Between the copper and the iron of a motor's slots we need insulation that goes in before winding.

Datum: the centreline of a tooth, with lengths from the shaft's axis. Teeth stand 30° apart and are 5.6 mm wide. The slot's walls run from 20.9 to 34.5 mm along the tooth, and its bottom is square to each tooth. At the inner end each tooth's tip overhangs the wall by 1.35 mm, which leaves a mouth 2.8 mm wide. After winding, an insulating strip 5 mm wide and 0.35 mm thick is pushed in between the coils and our insulation, to shut the mouth. Corners are rounded to 0.55 mm. The core is 50.05 mm long. At each end a moulded cover reaches 3 mm into the slot, flush with its walls.

The wire is 0.79 mm thick and fed from a 325 V link. Copper space is short. The winding may reach 140 °C before a switch trips. Twelve slots a motor make 48,000 pieces a year.

Copper needs the room, so the insulation is a 0.25 mm film, die-cut flat and folded hot into the slot's shape. There are five folds with an inner radius of 0.3 mm, which gives 0.55 mm outside, the same as the slot's corners.

It is 50.45 mm long, so it stands 0.2 mm out of the core at each end. It laps the full 3 mm of both end covers, and current creeping along that seam has 3 mm to go.

At the mouth the film turns in behind both tooth tips with flaps of 1.55 mm. They cover the 1.35 mm overhang and 0.2 mm more. That still leaves 2.4 mm open between them, where a 0.79 mm wire could slip out and touch a tip's edge. The strip pushed in after winding shuts this gap and laps each flap by 1.2 mm, so the motor mustn't run without it.

The material is PET. Plain film is good for 130 °C only, less than the 140 °C asked, so it must be bought faced with aramid paper, good for 155 °C.

CAD program (build123d, mm):

```python
"""Slot liner. Laps 3 mm over the skirts of both end insulators, and folds in behind both tooth tips."""

import math
from build123d import *

SLOTS, SHEETS, SHEET = 12, 143, 0.35
CORE_LONG = SHEETS * SHEET
TOOTH_HALF = 2.8
TOOTH_TIP = 20.9
TOOTH_ROOT = 34.5
HALF_SLOT = 180 / SLOTS
LINER, LINER_BEND, LINER_FLAP, LINER_PROUD = 0.25, 0.3, 1.55, 0.2


def polar(radius, angle):
    return radius * math.cos(math.radians(angle)), radius * math.sin(math.radians(angle))


SLOT_COS = math.cos(math.radians(HALF_SLOT))


def beside_tooth(along, aside):
    """A point given along and across a tooth, in the frame of the slot next to it (x along the slot's middle)."""
    c, s = polar(1, HALF_SLOT)
    return along * c + aside * s, along * s - aside * c


def slot_line(inset, mouth):
    """The corners of a line that runs round the slot's wall, so far in from it, from the back of one tooth tip to the other."""
    tip, flank, root = TOOTH_TIP + inset, TOOTH_HALF + inset, TOOTH_ROOT - inset
    side = [beside_tooth(tip, mouth), beside_tooth(tip, flank), beside_tooth(root, flank)]
    return [*((x, -y) for x, y in side), (root / SLOT_COS, 0), *side[::-1]]


LINER_LONG = CORE_LONG + 2 * LINER_PROUD


def liner_line(inset):
    return slot_line(inset, TOOTH_HALF + LINER_FLAP)


outer, inner = liner_line(0), liner_line(LINER)
with BuildPart() as liner:
    with BuildSketch():
        with BuildLine():
            FilletPolyline(*outer, radius=LINER + LINER_BEND)
            FilletPolyline(*inner, radius=LINER_BEND)
            Line(outer[0], inner[0])
            Line(outer[-1], inner[-1])
        make_face()
    extrude(amount=LINER_LONG)

result = liner.part
```
